Three status lamps shine through the black brow of a pool robot. We need the clear piece that brings their light to the surface and holds the lamp board.

Datum: the middle of the board's upper face, z up, in mm. The board is 74 × 14 and 1.6 thick, with parts up to 1.9 high on top and an LED under each lamp. It takes two 2.2 mm thread-forming screws from below at x ±14.5. After fitting, clear resin is poured in from below to cover both faces.

The brow is 2.5 thick. Its outer face is about 12 above the board at the lamps, and its underside slopes to about 7 at the front. It has three U-shaped windows, 8.1 across with strokes 1.5 wide, at x −29, 0 and 29. The clear piece is glued to the brow from below.

The robot dives to 3 m and lies in the sun. 30,000 a year.

Light and watertightness can share one part: a clear cup, open below, with three light pipes on its roof. Polycarbonate is clear and tough enough for a surface that people touch, and moulding forms the small U shapes directly. It has to be a UV-stabilised grade, as plain polycarbonate yellows in the sun.

The cup is 78.4 × 18.4 mm outside with 1.7 mm walls, which leaves about 0.5 mm round the board for resin to flow. Its rim stands 4 mm below the board's underside, so the resin covers the solder joints as well.

The roof is 1.8 mm thick and its top lies 6.4 mm above the board, just under the brow's lowest point. From there the pipes rise through the windows with about 0.1 mm of play a side, which the glue fills, and end 0.1 mm proud of the brow, following its curve. The roof doesn't touch the brow, so a jig on the brow's outer face has to keep the pipes at that height until the glue sets. Two bosses inside take the board's screws and set its distance from the roof. The pipes have 0.6 mm radii at their roots.

CAD program (CadQuery, mm):

```python
"""Lamp lens. Clear cup for the lamp board, with three light pipes through the brow.

The origin is the robot's, with its front toward -y; the middle of the board's upper face lies at (0, -124, 207.6).
"""

import math
import cadquery as cq

DRAFT = 0.6
RIB_COVE = 0.6
SIDES = (1, -1)
PILOT = {2.2: 1.7, 2.9: 2.3, 3.5: 2.8, 4.2: 3.3}
BOSS = {2.2: 4.8, 2.9: 6.2, 3.5: 7.4, 4.2: 8.6}
CREASE = [(0, -159, 204), (55, -158, 204), (106, -151, 205), (134, -131, 205), (143, -95, 208), (148, 10, 211), (147, 97, 212), (136, 142, 212), (113, 158, 212), (58, 164, 213), (0, 165, 213)]
SHOULDER = [(0, -154, 212), (51, -153, 212), (97, -145, 213), (119, -125, 215), (128, -93, 216), (137, 10, 222), (134, 88, 222), (123, 127, 221), (101, 144, 221), (52, 151, 221), (0, 152, 221)]
CROWN = [(0, -130, 218), (43, -128, 218), (83, -121, 219), (106, -104, 220), (116, -72, 221), (122, 15, 226), (121, 82, 226), (112, 114, 224), (91, 130, 224), (46, 134, 224), (0, 135, 224)]
STEP = [(0, -103, 223), (35, -102, 223), (69, -97, 223), (93, -82, 223), (104, -51, 224), (106, 20, 229), (106, 76, 228), (99, 102, 226), (79, 113, 226), (40, 116, 226), (0, 117, 226)]
DECK_Z = 232
DECK = [(x, y, DECK_Z) for x, y in [(0, -83), (28, -82), (56, -78), (77, -66), (87, -42), (91, 18), (91, 64), (85, 85), (67, 94), (33, 97), (0, 98)]]
RINGS = [CREASE, SHOULDER, CROWN, STEP, DECK]
LAMP_X, LAMP_Y, LAMP_Z = (-29, 0, 29), -124, 214


def lean(length, draft=DRAFT):
    return abs(length) * math.tan(math.radians(draft))


def pad(outline, w0, w1, more=0.0):
    """Extrudes the outline from w0 to w1; it narrows toward w1 by the draft."""
    tip = outline(more - lean(w1 - w0)).moved(cq.Location((0, 0, w1 - w0)))
    return cq.Workplane("XY", origin=(0, LAMP_Y, w0)).placeSketch(outline(more), tip).loft(ruled=True)


def boss(places, d, w0, w1):
    """Round posts of diameter d at their tip w1, wider by the draft at their root w0."""
    way = cq.Vector(0, 0, math.copysign(1, w1 - w0))
    post = cq.Solid.makeCone(d / 2 + lean(w1 - w0), d / 2, abs(w1 - w0), cq.Vector(0, 0, w0), way)
    return cq.Workplane("XY").pushPoints(places).eachpoint(lambda loc: post.moved(loc))


def pilot(places, size, mouth, end):
    """Drafted holes for thread-forming screws of that size, with the pilot's diameter at half their depth."""
    return boss(places, PILOT[size] - lean(end - mouth), mouth, end)


def half_ring(points):
    """A uniform cubic spline with the points as its poles, square to the plane x = 0 at both ends."""
    first, last, spans = points[0], points[-1], len(points) - 1
    poles = [first, cq.Vector(points[1].x / 3, first.y, first.z), *points[1:-1], cq.Vector(points[-2].x / 3, last.y, last.z), last]
    through = [(a + b * 4 + c) * (1 / 6) for a, b, c in zip(poles[1:], poles[2:], poles[3:-1])]
    through[0] = through[0] + (poles[1] - poles[2]) * (1 / 12)
    through[-1] = through[-1] + (poles[-2] - poles[-3]) * (1 / 12)
    return cq.Edge.makeSpline(
        [first, *through, last],
        tangents=[(poles[1] - first) * 3, (last - poles[-2]) * 3],
        parameters=[float(k) for k in range(spans + 1)],
        scale=False,
    )


def skin(inset=0.0):
    """The body's outer surface from shoulder to step, or the same so much further in."""
    net, wires = [[cq.Vector(*p) for p in ring] for ring in RINGS], []
    for lower, ring, upper in zip(net, net[1:], net[2:]):
        moved = []
        for j, p in enumerate(ring):
            if j in (0, len(ring) - 1):
                along = cq.Vector(1 if j == 0 else -1, 0, 0)
            else:
                along = (ring[j + 1] - p).normalized() + (p - ring[j - 1]).normalized()
            below = along.cross(p - lower[j]).normalized()
            above = along.cross(upper[j] - p).normalized()
            moved.append(p - (below + above) * (inset / (1 + below.dot(above))))
        edge = half_ring(moved)
        wires.append(cq.Wire.assembleEdges([edge, edge.mirror("YZ")]))
    return cq.Compound.makeCompound(cq.Solid.makeLoft(wires).Faces())


def icon(more=0.0):
    """A U-shaped lamp window."""
    a, b = 4 + more, 2.6 - more
    u = [(-a, a), (-a, -a), (a, -a), (a, a), (b, a), (b, -b), (-b, -b), (-b, a), (-a, a)]
    return cq.Sketch().polygon(u).vertices("<Y").fillet(1.5 + more)


BOARD_T = 1.6
LAMP_BOARD, LAMP_BOARD_Z, LAMP_SCREWS = (74, 14), 206, [(s * 14.5, LAMP_Y) for s in SIDES]
LAMP_CUP_Z, LAMP_WALL = (LAMP_BOARD_Z - 4, LAMP_Z - 1.8), 1.7


def lamp_tray(more=0.0):
    return (
        cq.Sketch()
        .rect(LAMP_BOARD[0] + 4.4 + 2 * more, LAMP_BOARD[1] + 4.4 + 2 * more)
        .vertices()
        .fillet(2.7 + more)
    )


def lamp_room():
    """The inside of the lens's cup, round the bosses for the board."""
    return (
        pad(lamp_tray, *LAMP_CUP_Z, more=-LAMP_WALL)
        .cut(boss(LAMP_SCREWS, BOSS[2.2], LAMP_CUP_Z[1] + 0.5, LAMP_BOARD_Z + BOARD_T))
        .faces(">Z")
        .edges()
        .fillet(0.8)
    )


lens = (
    pad(lamp_tray, LAMP_CUP_Z[0], LAMP_Z)
    .cut(lamp_room())
    .cut(pilot(LAMP_SCREWS, 2.2, LAMP_BOARD_Z + BOARD_T, LAMP_Z - 1))
)

# light pipes, each cut off at the brow
pipe = pad(icon, LAMP_Z - 1, 224)
brow = skin(-0.1)
for x in LAMP_X:
    lens = lens.union(pipe.translate((x, 0, 0)).split(brow).solids("<Z"))

# coves round the feet of the pipes
feet = cq.selectors.BoxSelector((-35, LAMP_Y - 6, LAMP_Z - 0.05), (35, LAMP_Y + 6, LAMP_Z + 0.05))
result = lens.edges(feet).fillet(RIB_COVE)
```
